A plastic holder for two AA cells has to be fixed to the top of a small robot car's circuit board, without screws, by a pupil. Design what goes between them.

The holder's underside is flat, 57.5 mm across the car and 31 mm along it. Take its centre as datum. The board below is flat and 58 mm wide. At 13.8 mm behind the centre there is a row of 2 mm holes for locating pegs, which should stay uncovered. The holder may stand up to 3 mm off the board.

The cells weigh 46 g together. They are pushed in by hand with up to 100 N and pulled out again by hand. Indoors, 50,000 a year, as cheap as possible.

Double-sided foam tape does the whole job: peel, place, press. It needs no holes in the board or the holder, and the foam takes up a slight bow in either face.

The pad is 24 x 44 mm and 2 mm thick. Along the car it ends 12 mm behind the centre, and the peg holes begin at 12.8 mm, so they stay open by 0.8 mm. It stays inside the holder's outline on every side, so no adhesive is exposed at the edge.

The area is about 1,050 mm². A 100 N push gives an average of 0.1 MPa, and the cells' weight is negligible. Pulling a cell out peels at one edge, which has to be tried with the chosen tape.

A steel-rule die cuts it from the roll. The corners have a 2 mm radius, so that they don't lift first.

The model, in CadQuery:

```python
"""Holder pad. x runs along the car; z = 0 is the board's top, 2 mm below the centre of the holder's underside."""

import cadquery as cq

PAD = (24, 44, 2)  # double-sided foam tape
PAD_CORNER_R = 2

pad = (
    cq.Workplane("XY")
    .box(*PAD, centered=(True, True, False))
    .edges("|Z")
    .fillet(PAD_CORNER_R)
)

result = pad
```
